In the middle of a cryopump's inlet baffle, this piece hides the 20 K surfaces above from the room below, yet lets gas pass round it. Heights are from the baffle's lower plane. The next element is a ring whose inner edge has a radius of 12.7 mm at height 0 and which slopes up and outward at 45°; no straight line along the axis may pass between the two. Four radial ribs at right angles carry the piece in slots 1 mm wide, rising at 45° from radius 9 at height 7.5 to radius 16.5 at height 15. It works in vacuum at about 77 K, must not reach below height 0, and 300 are wanted a year.

Radiation caught here must flow out to the ribs, so the dome is copper, 0.8 mm thick, which enters the 1 mm slots with 0.1 mm to spare on each face. Nickel plating, applied after the dome is brazed to the ribs, reflects most of the room's heat.

The ribs call for a 45° cone. I carry it up to a radius of 16.6 mm at the outer edge, which overlaps the next ring's 12.7 mm opening by nearly 4 mm and closes the straight view along the axis. Gas still passes through the sloping gap between the two.

The point of the cone is rounded to an 8 mm inside radius. A sharp tip would be hard to spin without thinning the sheet; this one forms over a simple turned former with no press tool. The rounding also keeps the lowest point 1.5 mm above the baffle's lower plane.

The part in CadQuery (millimetres):

```python
"""Louver dome."""

import math

import cadquery as cq

LOUVER_H = 15
LOUVER_LIP = 1
DOME_R = 8
SHEET_T = 0.8

BLADE = LOUVER_LIP + LOUVER_H
t = SHEET_T

# The blade rises at 45 degrees, tangent to the dome
CENTER_Z = DOME_R * math.sqrt(2) - LOUVER_LIP
STEP = t / math.sqrt(2)


def dome_point(radius, angle):
    """Point on the dome profile, with the angle measured from the bottom."""
    a = math.radians(angle)
    return (radius * math.sin(a), CENTER_Z - radius * math.cos(a))


result = (
    cq.Workplane("XZ")
    .moveTo(0, CENTER_Z - DOME_R)
    .threePointArc(dome_point(DOME_R, 22.5), dome_point(DOME_R, 45))
    .lineTo(BLADE, LOUVER_H)
    .lineTo(BLADE + STEP, LOUVER_H - STEP)
    .lineTo(*dome_point(DOME_R + t, 45))
    .threePointArc(dome_point(DOME_R + t, 22.5), (0, CENTER_Z - DOME_R - t))
    .close()
    .revolve(360, (0, 0, 0), (0, 1, 0))
)
```
